Cover for the power connection on a motor's side. Datum: the housing's flat, z outward, y toward the lead's exit, origin midway between two blind M3 threads at x ±13.6, 4.2 mm deep.

A rubber gasket, 2 mm thick, lies on the flat and should end up at 1.5. Inside, a plug and an earth terminal fill the area from y −10.5 to −3 and x −14 to 6, with a loop of earth wire on the +x side that rises to 10.5.

The lead, 7 mm across, leaves toward +y with its centre at z 6.2. It comes ready made, plugs on both ends, with a grommet 13 wide and 3 thick that has a neck 9.5 across toward the exit. Behind the grommet a metal lead stop is crimped on: a flange, 13 × 9.4 × 1.2, and a sleeve 8.4 across that runs 3 mm further in. The cap must hold it against pull, push and twist.

Another lead crosses above at z 16.9. IP65, flame-retardant, 50,000 a year.

A lead with plugs on both ends cannot be threaded through a hole, so the front wall has an arch that is open at the rim, and the cap drops over the lead. The arch is 9.2 mm wide and squeezes the grommet's neck round the jacket.

It is moulded in PBT-GF30 V0 with 2 mm walls, 37 × 26 × 11.5 mm, and everything inside draws straight out of the tool. With the gasket its top is at z 13, clear of the lead above.

Two channels with a 1.3 mm slot take the edges of the metal flange, so pull and push go into plastic and not into the wires. The roof lies 0.1 mm above the flange and keeps it from turning.

Each screw sits in a pocket open to the side, outside the seal. Under it a foot stands 1.5 mm below the rim and lands on the housing, which fixes the gasket's squeeze. An M3 × 8 screw then enters 3.4 mm of the blind thread.

The model, in FreeCAD:

```python
"""Power cap. Origin: the middle of its rim, 1.5 above the housing's flat; z outward, y toward the lead's exit."""

import math
import FreeCAD as App
import Part
from FreeCAD import Vector

FRAME = 80
DRAFT = 1
CORE_DRAFT = 3
MOULD_R = 0.6
M3_CLEAR = 3.4
GASKET_T = 1.5
GUIDE_DRAFT = 0.5
POWER_LEAD_D, POWER_LEAD_H = 7, 4.7
CAP_W = 37
CAP_L = 26
CAP_TOP = 53
CAP_R = 1
CAP_BEVEL = (3.3, 3)
CAP_WALL = 2
CAP_H = CAP_TOP - FRAME / 2 - GASKET_T
CAP_SCREW_X, CAP_POCKET_D, CAP_SEAT = 13.6, 6.4, 3.1
CAP_STOP_D = 5.2
GROMMET_NECK = 9.2
GROMMET_T = 3
LEAD_STOP_T = 0.7
STOP_FLANGE = (13, 9.4, 1.2)
KEEPER_T = 1.5
KEEPER_PLAY = 0.05


def rise(run, angle):
    return run * math.tan(math.radians(angle))


def keyhole(width, length, z=0.0, grow=0.0):
    """A round end at the origin, running out along +x."""
    r, end = width / 2 + grow, length + grow
    arc = Part.Arc(Vector(0, r, z), Vector(-r, 0, z), Vector(0, -r, z)).toShape()
    points = [Vector(0, -r, z), Vector(end, -r, z), Vector(end, r, z), Vector(0, r, z)]
    lines = [Part.LineSegment(a, b).toShape() for a, b in zip(points, points[1:])]
    return Part.Wire([arc] + lines)


def drafted_keyhole(width, length, height):
    """A keyhole that widens upward."""
    return Part.makeLoft([keyhole(width, length), keyhole(width, length, height, rise(height, DRAFT))], True, True)


def rounded_rectangle(half_x, half_y, radius, z):
    x, y = half_x - radius, half_y - radius
    centres = [(x, y), (-x, y), (-x, -y), (x, -y)]
    arcs = [
        Part.makeCircle(radius, Vector(cx, cy, z), Vector(0, 0, 1), 90 * i, 90 * i + 90)
        for i, (cx, cy) in enumerate(centres)
    ]
    edges = []
    for i, arc in enumerate(arcs):
        following = arcs[(i + 1) % 4]
        edges += [arc, Part.LineSegment(arc.Vertexes[-1].Point, following.Vertexes[0].Point).toShape()]
    return Part.Wire(edges)


def cap_body(wall=0.0):
    """The cap's bevelled block, or with a wall the room in it."""
    half, high, (wide, deep) = CAP_W / 2 - wall, CAP_H - wall, (size * (1 - wall / 6) for size in CAP_BEVEL)
    width = CAP_L / 2 - wall
    inset = rise(high, DRAFT)
    body = Part.makeLoft([
        rounded_rectangle(half, width, CAP_R, 0),
        rounded_rectangle(half - inset, width - inset, CAP_R - inset, high),
    ], True, True)
    for side in (-1, 1):
        corner = [
            Vector(side * (half - wide), -CAP_L, high),
            Vector(side * half, -CAP_L, high - deep),
            Vector(side * half, -CAP_L, high),
        ]
        bevel = Part.Face(Part.makePolygon(corner + corner[:1])).extrude(Vector(0, 2 * CAP_L, 0))
        body = body.cut(bevel)
    body = body.removeSplitter()
    return body.makeFillet(MOULD_R, [edge for edge in body.Edges if edge.BoundBox.ZMin > 1])


def grommet_neck(y, width=GROMMET_NECK):
    """The arch in the cap's front wall, seen along the lead."""
    r = width / 2
    foot = r + rise(POWER_LEAD_H, CORE_DRAFT)
    left, right = Vector(-r, y, POWER_LEAD_H), Vector(r, y, POWER_LEAD_H)
    arc = Part.Arc(right, Vector(0, y, POWER_LEAD_H + r), left).toShape()
    points = [left, Vector(-foot, y, 0), Vector(foot, y, 0), right]
    lines = [Part.LineSegment(a, b).toShape() for a, b in zip(points, points[1:])]
    return Part.Face(Part.Wire([arc] + lines))


GROMMET_Y = CAP_L / 2 - CAP_WALL - rise(CAP_H - CAP_WALL, DRAFT) - GROMMET_T
STOP_Y = GROMMET_Y - KEEPER_T - KEEPER_PLAY - STOP_FLANGE[2] / 2  # the middle of the lead stop's flange


def keeper_outline(z, inset=0.0):
    """The channel round the flange's end on the +x side."""
    inner = POWER_LEAD_D / 2 + LEAD_STOP_T + 0.2 + inset
    floor = STOP_FLANGE[0] / 2 + 2 * KEEPER_PLAY + inset
    outer = STOP_FLANGE[0] / 2 + KEEPER_T + 2 * KEEPER_PLAY - inset
    slot = STOP_FLANGE[2] / 2 + KEEPER_PLAY + inset
    end = GROMMET_Y - STOP_Y - inset
    points = [
        (inner, end), (inner, slot), (floor, slot), (floor, -slot),
        (inner, -slot), (inner, -end), (outer, -end), (outer, end),
    ]
    return Part.makePolygon([Vector(x, STOP_Y + y, z) for x, y in points + points[:1]])


def cap_room():
    room = cap_body(CAP_WALL)
    post = drafted_keyhole(CAP_POCKET_D + 1.6 * CAP_WALL, CAP_W / 2, CAP_H).translated(Vector(CAP_SCREW_X, 0, 0))
    for turn in (0, 180):
        room = room.cut(post.rotated(Vector(0, 0, 0), Vector(0, 0, 1), turn))
    # Two channels take the lead stop's flange against pull and push, and the roof keeps it from turning
    high = CAP_H - CAP_WALL
    keeper = Part.makeLoft([keeper_outline(0, rise(high, GUIDE_DRAFT)), keeper_outline(high)], True, True)
    room = room.cut(keeper).cut(keeper.mirror(Vector(0, 0, 0), Vector(1, 0, 0)))
    neck = grommet_neck(GROMMET_Y + GROMMET_T).extrude(Vector(0, 2 * CAP_WALL, 0))
    return room.fuse(neck).removeSplitter()


cap = cap_body().cut(cap_room())
pocket = drafted_keyhole(CAP_POCKET_D, CAP_W / 2, CAP_H).translated(Vector(CAP_SCREW_X, 0, CAP_SEAT))
# A foot under each screw lands on the housing and limits the gasket's squeeze
foot = Part.Face(keyhole(CAP_STOP_D, CAP_W / 2 - CAP_SCREW_X - 0.1)).extrude(Vector(0, 0, -GASKET_T))
foot = foot.translated(Vector(CAP_SCREW_X, 0, 0))
for turn in (0, 180):
    cap = cap.cut(pocket.rotated(Vector(0, 0, 0), Vector(0, 0, 1), turn))
    cap = cap.fuse(foot.rotated(Vector(0, 0, 0), Vector(0, 0, 1), turn))
for x in (-CAP_SCREW_X, CAP_SCREW_X):
    cap = cap.cut(Part.makeCylinder(M3_CLEAR / 2, CAP_H + 2 * GASKET_T, Vector(x, 0, -2 * GASKET_T)))

result = cap.removeSplitter()
Part.show(result)
```
